This gear carries a gearmotor's torque to one track wheel of a pool robot. It runs in pool water with some sand. All places are in millimetres outward from the robot's middle, along the motor's axis.
- Motor shaft: 8 across, 7 over its flat, which runs from 129 to its end at 142. The shaft can take little side load.
- Seal housing round the shaft: ends at 129.7.
- Plain plastic bush: from 144.1 to its thrust face at 157.6; bore 14.2, widening to 14.5 outside.
- Wheel's gear: 39 teeth, module 1.5, 20°, profile shift −0.3, from 158 to 169, on an axis 39 away. The wheel's web at 169 is the outer thrust face.
- Ratio 3:1; 1.05 N m at 90 rpm.
- It goes in from outside, without fasteners. 40,000 a year.

A centre distance of 39 and a ratio of 3 give 13 teeth. That few would be undercut, so they take a profile shift of +0.3, which matches the wheel's −0.3.

The tooth load is 1.05 / 0.00975 = 108 N. On 10 of width, with a form factor near 0.3, that is 24 MPa at the root, which glass-filled PBT bears. PBT also keeps its size in water. But sharp corners at the teeth's roots can nearly double that stress, and glass-filled PBT is brittle. So the roots have a radius of 0.4, which the wheel's tips clear. It leaves about 1.5 times the 24 MPa in the corners, 36 MPa, under a third of the material's strength.

Teeth and hollow shaft are one moulding. The shaft, 14.2 across at the teeth, runs in the bush, which takes most of the side load. Its D-shaped bore has play on the motor's flat, so it passes on little but torque. The shaft ends 0.8 short of the seal housing.

Bush and wheel web hold the gear endways with 0.9 of play in all, so it needs no screw. Bores from both ends keep the walls even, with a thin web between them, and a chamfer leads the gear on to the shaft.

The part in FreeCAD (millimetres):

```python
"""Pinion. z = 0 lies 158 out from the robot's middle, and z points outward."""

import math
import FreeCAD as App
import Part
from FreeCAD import Vector

DRAFT = 0.6  # least draft of the moulding
WHEEL_X = 153
WEB_Z = 16
MODULE = 1.5
PINION_TEETH = 13
SHIFT = 0.3
BACKLASH = 0.08
ROOT_R = 0.4  # radius in the corners at the teeth's roots
GEAR_X = 158
GEAR_WIDTH = 10
GEAR_SHAFT_D = 14
MOTOR_X = 114
MOTOR_SHAFT = 8
MOTOR_SHAFT_LONG = 28
PINION_X = 130.5


def lean(height, draft=DRAFT):
    return abs(height) * math.tan(math.radians(draft))


def post(x, y, d, z0, z1, draft=DRAFT):
    """A round boss or hole, d across at z0, that narrows toward z1."""
    return Part.makeCone(d / 2, d / 2 - lean(z1 - z0, draft), abs(z1 - z0), Vector(x, y, z0), Vector(0, 0, z1 - z0))


def pad(x0, x1, y0, y1, z0, z1, draft=DRAFT):
    """A block, rib or pocket with that outline at z0, that narrows toward z1."""
    outlines = []
    for z, less in ((z0, 0), (z1, lean(z1 - z0, draft))):
        corners = [
            Vector(x0 + less, y0 + less, z),
            Vector(x1 - less, y0 + less, z),
            Vector(x1 - less, y1 - less, z),
            Vector(x0 + less, y1 - less, z),
        ]
        outlines.append(Part.makePolygon(corners + corners[:1]))
    return Part.makeLoft(outlines, True, True)


def gear(teeth, shift, z0, z1):
    """Involute teeth of 20 degrees with the first on +x, drafted from z0 to z1."""
    pitch = MODULE * teeth / 2
    base, tip, root = pitch * math.cos(math.radians(20)), pitch + MODULE * (1 + shift), pitch - MODULE * (1.25 - shift)

    def involute(r):
        a = math.acos(min(base / r, 1))
        return math.tan(a) - a

    def spline(points):
        curve = Part.BSplineCurve()
        curve.interpolate(points)
        return curve.toShape()

    at_base = (MODULE * (math.pi / 2 + 2 * shift * math.tan(math.radians(20))) - BACKLASH) / (2 * pitch) + involute(pitch)
    outlines = []
    for z, less in ((z0, 0), (z1, lean(z1 - z0))):
        centre = root - less + ROOT_R  # of the root's radius, from the gear's axis
        turn = math.acos(ROOT_R / centre)
        start = centre * math.sin(turn)  # where the root's radius runs into the flank
        radii = [start, start + 0.1] + [base + (tip - less - base) * f for f in (0.05, 0.35, 0.7, 1)]
        flank = [(r, at_base - involute(r) - 1.15 * less / r) for r in radii]
        arc = [(centre - ROOT_R * math.cos(t), ROOT_R * math.sin(t)) for t in (turn, turn / 2, 0)]
        corner = [(math.hypot(x, y), flank[0][1] + math.pi / 2 - turn - math.atan2(y, x)) for x, y in arc]

        def point(r, a):
            return Vector(r * math.cos(a), r * math.sin(a), z)

        edges = []
        for k in range(teeth):
            middle, foot, top = k * math.tau / teeth, corner[-1], flank[-1]
            following = middle + math.tau / teeth
            edges += [
                spline([point(r, middle - a) for r, a in flank]),
                Part.LineSegment(point(top[0], middle - top[1]), point(top[0], middle + top[1])).toShape(),
                spline([point(r, middle + a) for r, a in reversed(flank)]),
                Part.Arc(*[point(r, middle + a) for r, a in corner]).toShape(),
                Part.LineSegment(point(foot[0], middle + foot[1]), point(foot[0], following - foot[1])).toShape(),
                Part.Arc(*[point(r, following - a) for r, a in reversed(corner)]).toShape(),
            ]
        outlines.append(Part.Wire(edges))
    return Part.makeLoft(outlines, True, True)


def d_bore(d, flat, z0, z1, draft=DRAFT):
    """The bore for a shaft with a flat toward +x; flat is the size over it."""
    return post(0, 0, d, z0, z1, draft).common(pad(-d, flat - d / 2, -d, d, z0, z1, draft))


GEAR_NOSE = WHEEL_X + WEB_Z - 0.5 - GEAR_X  # a thrust face: the wheel's web keeps the gear in


def small_gear(shaft_end):
    """Teeth from z = 0 outward, on a hollow shaft that reaches in through the chassis."""
    blank = gear(PINION_TEETH, SHIFT, 0, GEAR_WIDTH)
    blank = blank.fuse([post(0, 0, GEAR_SHAFT_D + 0.2, 0, shaft_end), post(0, 0, GEAR_SHAFT_D, GEAR_WIDTH, GEAR_NOSE)])
    return blank.cut(post(0, 0, 10.4, GEAR_NOSE, 2))


end, shaft = PINION_X - GEAR_X, MOTOR_X + MOTOR_SHAFT_LONG - GEAR_X
pinion = small_gear(end)
pinion = pinion.makeChamfer(0.5, [e for e in pinion.Edges if e.CenterOfMass.z < end + 0.1])
# it slides on the motor's flat, so that the chassis's bush takes the teeth's side load
pinion = pinion.cut(d_bore(MOTOR_SHAFT + 0.4, MOTOR_SHAFT - 0.6, end, shaft + 0.4))
pinion = pinion.cut(post(0, 0, MOTOR_SHAFT + 1.2, end, end + 0.5, 45))
pinion = pinion.cut(post(0, 0, 8.4, 2, shaft + 2.8))

result = pinion
Part.show(result)
```
